- Right rear corner of the frame that carries a washing cabinet. It also holds the edges of two covers.
- Datum: its outer vertical corner at the foot. Distances run along the side or the rear face; heights go up.
- The cabinet's underside is at 243 mm. A corner lug hangs from it inside this part, 28 mm high, its faces 1.75 mm in from the outer faces. One M8 bolt per face joins them, 34 mm from the corner at height 229, with 1.5 mm of adjustment each way.
- Covers lie on both outer faces from 61 mm onwards, with M4 screws at 69 mm, heights 19 and 222.
- A 25 mm square cross tube butts on the inside of the side face, 27 to 52 mm from the corner, heights 22 to 47.
- Load: 350 N down, a quarter of a 60 kg washer plus 200 N.
- Drips of cleaner; 3,000 a year.

Cabinet, covers and cross tube all meet at this corner, so I make it one folded angle of DC01, laser cut with all its holes and 243 mm high.

The lug leaves 1.75 mm for the sheet. At 1.5 mm thick, 0.25 mm remains on each face for coating and play, and the M8 bolts draw the faces together. Strength is no issue: 350 N on the 203 mm² beside the bolt holes is 1.7 MPa.

Both legs are 80 mm wide. A cover then overlaps each by 19 mm, and its screws sit 11 mm from the leg's edge. The holes there are 5.4 mm, for press-in M4 nuts, because 1.5 mm of sheet would hold only two turns of thread.

The bolt holes are 11 mm for M8. That gives the 1.5 mm of adjustment each way between two welded assemblies. The side leg is flat where the cross tube's end is welded to it.

CAD program (OpenSCAD, mm):

```openscad
// Rear support right.

$fn = 96;

SKIN = 1;  // cabinet and covers; the cabinet's outer faces lie so far outside this part's
FRAME_SHEET = 1.5;  // this part
CLINCH_HOLE = 5.4;  // M4
FLOOR_Z = 903;
SKIRT_Z = 660;
SUPPORT_SIDE = 80;  // legs of the corner angle
BOLT_IN = 35;  // M8, from the cabinet's corners
BOLT_Z = 889;
BOLT_HOLE = 11;  // takes up 1.5 each way between the two weldments
COVER_SCREW_IN = 70;
COVER_SCREW_Z = [679, 882];
SKIRT_H = FLOOR_Z - SKIRT_Z;

// From the outside corner of a bend to the end of its flats.
function setback(t) = 2 * t;

function arc(c, r, from, to, steps = 24) =
    [for (i = [0:steps]) let (a = from + (to - from) * i / steps)
        [c + r * cos(a), c + r * sin(a)]];

// An angle with equal legs along +x and +y, bent with an inside radius of t.
module angle_profile(leg, t) {
    s = setback(t);
    polygon(concat(
        [[leg, 0], [leg, t]],
        arc(s, s - t, 270, 180),
        [[t, leg], [0, leg]],
        arc(s, s, 180, 270)
    ));
}

// Holes through the wall along x, each centred on its [x, z].
module holes(points, d, length = 12) {
    for (p = points)
        translate([p[0], 0, p[1]])
            rotate([90, 0, 0])
                cylinder(d = d, h = length, center = true);
}

module leg_holes() {
    holes([[BOLT_IN - SKIN, BOLT_Z - SKIRT_Z]], BOLT_HOLE);
    holes([for (z = COVER_SCREW_Z) [COVER_SCREW_IN - SKIN, z - SKIRT_Z]], CLINCH_HOLE);
}

// A corner angle with legs along +x and +y. Origin: its outside corner, at the bottom.
module rear_support_right() {
    difference() {
        linear_extrude(height = SKIRT_H)
            angle_profile(SUPPORT_SIDE, FRAME_SHEET);
        leg_holes();
        mirror([1, -1, 0]) leg_holes();
    }
}

rear_support_right();
```
